- Guides a track idler's axle through a frame beam and gives it a seat to be clamped on.
- Datum: the beam's outer face; distances inward are positive.
- Beam: steel tube 60 high, 30 wide, 2 mm walls. The axle runs 21 mm below its top. The liner stays in the beam for good.
- Axle: an M16 bolt, level and square to the beam, to be set anywhere along 24 mm of the beam's length.
- Outboard, a 34 mm collar seats at −3 mm. Inboard, a 4.76 mm plate under a 30 mm washer seats at 33 mm.
- Loads: 37 kN of clamping; 1,250 N of belt pull along the beam.
- Wet, muddy; adjusted a few times a year.
- Yearly need: 600.

Clamped directly, 37 kN would squeeze the tube's thin walls together. The liner has to carry that force from seat to seat, so it is a solid block of S235, 36 mm long, welded through both walls.

The slot is 16.5 mm high with 24 mm between its end centres. With 5 mm of metal above and below, the body is 26.5 mm high and leaves room under the beam's top. The inboard end bears most: two strips about 4.5 mm high and 30 mm long take 37,000 / 270 = about 140 MPa, below the steel's 235 MPa yield.

A flange, 3 mm thick and 2.5 mm wider all round, rests on the beam's outer face. It sets the depth for welding and widens the collar's seat. The inboard edges have a 0.5 mm chamfer to enter the beam.

Milling suits it: the slot and both seats are the faces that matter.

The part in build123d (millimetres):

```python
"""Slot liner. Takes the axle's clamping force, so that the tube's walls bear none; its flange, below Z = 0, lies on the beam's outer face."""

from build123d import *

LEAD_IN = 0.5
BEAM_W = 30
IDLER_AXLE_HOLE, TRAVEL, RESERVE = 16.5, (-13, 7), 4  # the slot runs on by the reserve, for a long or worn belt
SLOT_L = TRAVEL[1] - TRAVEL[0] + RESERVE
LINER_H, LINER_PROUD, LINER_FLANGE = 26.5, 3, 2.5  # the slot's liner passes through both walls of the beam
LINER_L = BEAM_W + 2 * LINER_PROUD

with BuildPart() as liner:
    with BuildSketch():
        SlotCenterToCenter(SLOT_L, LINER_H + 2 * LINER_FLANGE)
    extrude(amount=-LINER_PROUD)
    with BuildSketch():
        SlotCenterToCenter(SLOT_L, LINER_H)
    extrude(amount=LINER_L - LINER_PROUD)
    chamfer(liner.faces().sort_by(Axis.Z)[-1].edges(), LEAD_IN)
    with BuildSketch():
        SlotCenterToCenter(SLOT_L, IDLER_AXLE_HOLE)
    extrude(amount=LINER_L, both=True, mode=Mode.SUBTRACT)

result = liner.part
```
